Each swinging half of a sack gripper hangs from a 20 mm shaft by two of these side pieces, 2,400 a year, joined for good to the shaft, to a deck whose top lies 208 mm below the shaft's axis, and to a 30 mm square cross bar that butts against their inner faces 85 mm below it. An air cylinder shakes the half with up to 383 N m about the shaft, several times for every sack. A 6 mm hexagon key must pass through to a screw 130 mm straight below the shaft.

All the joints are permanent, so this is a flat plate for welding: 10 mm S235, cut by laser. The shaft's hole is 20.2 mm, which lets the shaft slide through and leaves a narrow gap for the weld.

The strip is 64 mm wide. If one hanger had to take the whole 383 N m, its section modulus of 10 × 64² / 6 = 6,830 mm³ would see 56 MPa. That is modest, as it should be for a load that repeats all day.

Welds stand repeated load less well than plain plate, so the foot spreads to 144 mm where it meets the deck. There the same moment gives about 11 MPa. The flare runs in over a 20 mm radius and leaves no sharp inner corner.

A 10 mm hole 130 mm below the shaft lets the long key through.

The part in FreeCAD (millimetres):

```python
"""Hanger."""

import FreeCAD as App
import Part
from FreeCAD import Vector

SHAFT_D = 20
PLATE_T = 10
HANGER_W = 64
DECK_Z = -208
SHAKE_PIN = (0, -130)


def plate(points, thickness):
    """A plate on XY through (x, y) or (x, y, corner radius)."""
    corners = [Vector(p[0], p[1], 0) for p in points]
    face = Part.Face(Part.makePolygon(corners + corners[:1]))
    solid = face.extrude(Vector(0, 0, thickness))
    for p in points:
        if len(p) > 2:
            middle = Vector(p[0], p[1], thickness / 2)
            edges = [e for e in solid.Edges if e.CenterOfMass.distanceToPoint(middle) < 0.001]
            solid = solid.makeFillet(p[2], edges)
    return solid


def through(x, y, d, thickness):
    return Part.makeCylinder(d / 2, thickness + 2, Vector(x, y, -1))


WELD_GAP = 0.2

half = [(72, DECK_Z), (72, DECK_Z + 12, 5), (HANGER_W / 2, DECK_Z + 45, 20), (HANGER_W / 2, 28, 26)]

result = plate(half + [(-x, *rest) for x, *rest in half[::-1]], PLATE_T)
result = result.cut(through(0, 0, SHAFT_D + WELD_GAP, PLATE_T))
result = result.cut(through(*SHAKE_PIN, 10, PLATE_T))  # lets a long bit reach the shake cylinder's pivot

Part.show(result)
```
